Single-use drive caps snap on to this plate on a catheter robot and must return to the same place each time. It lies on a neck 18 mm wide that runs from y = -51 to 26; the neck's top is z = 0. Sprung 8 mm couplers, with 10 mm collars just below z = 0, rise to z = 5.8 at (0, -10) and, on one of the four units, at (0, -40). Saline must not run down past them. A hood with a 23 mm wide opening drops over the plate. A tube wall, 6.8 wide, then passes close by, its centreline through (-16, -1), (-8, 20) and (0, 41), and the cap stands out 3.2 mm round the plate. The push is 15 N. 100 are needed a year.

Location, hold and sealing have to share a narrow plate. It is milled from 6061-T6, 6 mm thick, 19 wide and 69 long, so the hood passes over it. One corner is cut off at a slant, because the tube wall and the cap's rim would meet there.

Two 3 mm pins, pressed in 28 mm apart, place the cap. Two magnets in 3 mm deep seats hold it down, so it comes off without a tool. Each coupler has a 12 mm seat, 4.5 deep, for a lip seal. The 8.5 mm hole below it is smaller than the collar, so the spring can't push the coupler out.

Both coupler positions are bored in every plate, which keeps one part for all four units. On three of them the second has neither coupler nor seal. The cap covers it, but with the cap off, as for cleaning, liquid would run through the open 8.5 mm hole into the neck. So on these three a rubber plug, 12.4 mm across and 4 high, is pressed into the empty 12 mm seal seat when the plate is fitted; the 0.4 mm of squeeze holds and seals it, and makes it 4.3 mm high, so it ends 0.2 mm below the plate's top, clear of the cap. Two M3 screws are sunk 3.2 mm to leave the top flat.

The part in build123d (millimetres):

```python
"""Dock. The neck's top, z = 0 in the brief, lies at z = 3 here."""

from functools import cache
from build123d import *

CLEAR = {2: 2.4, 3: 3.4, 4: 4.5, 5: 5.5, 6: 6.6, 8: 9, 10: 10.5}
SINK = {2: 4.3, 3: 6.1, 4: 7.6, 5: 9.5, 6: 10.8}
C, LEAD_IN = 0.5, 0.4  # clearance of the coupler's hole, in diameter; chamfer of the seal seats
TIGHT = -0.02
NECK_Z = (-16, 3)
ROLL_AT = (0, -10)
FEED_AT = (0, -40)  # on three of the four units a rubber plug, 12.4 x 4, closes the seal seat here
DOCK_X, DOCK_Y, DOCK_TOP, DOCK_SCREWS = (-8.5, 10.5), (-49.5, 19.5), 9, [(-4.5, -29.5), (6, 15)]  # narrower than the hood's opening, so that the hood passes over it
DOCK_PLAN = ((DOCK_X[0], DOCK_Y[0], 8.4), (DOCK_X[1], DOCK_Y[0], 8.4), (DOCK_X[1], DOCK_Y[1], 3), (1.7, DOCK_Y[1], 2), (DOCK_X[0], 0, 8))
DOCK_PINS = [(-5.5, -23.5), (8, 1.5)]
DOCK_MAGNETS = [(4.5, -25), (0, 5.5)]
COUPLER_R = 4
MAGNET = (8, 3)
MAGNET_SEAT = MAGNET[0] + 0.1
UP = (Align.CENTER, Align.CENTER, Align.MIN)
DOWN = (Align.CENTER, Align.CENTER, Align.MAX)


def level(z):
    return Plane.XY.offset(z)


def outline(corners, plane=Plane.XY, inset=0):
    """A closed sketch through corners (u, v) or (u, v, radius), set in by inset."""
    with BuildSketch(plane) as sketch:
        points = [c[:2] for c in corners]
        turning = sum(a[0] * b[1] - a[1] * b[0] for a, b in zip(points, points[1:] + points[:1]))
        Polygon(*(points if turning > 0 else points[::-1]), align=None)
        for u, v, radius in (c for c in corners if len(c) > 2 and c[2]):
            fillet(sketch.vertices().sort_by_distance((u, v, 0))[0], radius)
        if inset:
            offset(amount=-inset, kind=Kind.INTERSECTION)
    return sketch.sketch


def drill(plane, spots, d, depth):
    """Holes that go depth into the plane; a negative depth goes the other way."""
    with Locations(plane), Locations(*spots):
        Cylinder(d / 2, abs(depth), align=DOWN if depth > 0 else UP, mode=Mode.SUBTRACT)


def lead_in(plane, spots, d, way=1):
    """A chamfer at the mouth of holes that go into the plane, or with way -1 the other way."""
    with Locations(plane), Locations(*spots):
        Cone(d / 2 - LEAD_IN * way, d / 2 + LEAD_IN * way, 2 * LEAD_IN, align=DOWN if way > 0 else UP, mode=Mode.SUBTRACT)


def counterbore(plane, spots, size, sink, depth):
    drill(plane, spots, CLEAR[size], depth)
    drill(plane, spots, SINK[size], sink)


@cache
def make_dock():
    top, thick = level(DOCK_TOP), DOCK_TOP - NECK_Z[1]
    with BuildPart() as dock:
        extrude(outline(DOCK_PLAN, level(NECK_Z[1])), thick)
        drill(top, [ROLL_AT, FEED_AT], 12, 4.5)
        lead_in(top, [ROLL_AT, FEED_AT], 12)
        drill(top, [ROLL_AT, FEED_AT], 2 * COUPLER_R + C, thick)
        counterbore(top, DOCK_SCREWS, 3, 3.2, thick)
        drill(top, DOCK_PINS, 3 + TIGHT, thick)
        drill(top, DOCK_MAGNETS, MAGNET_SEAT, 3)
    return dock.part


result = make_dock()
```
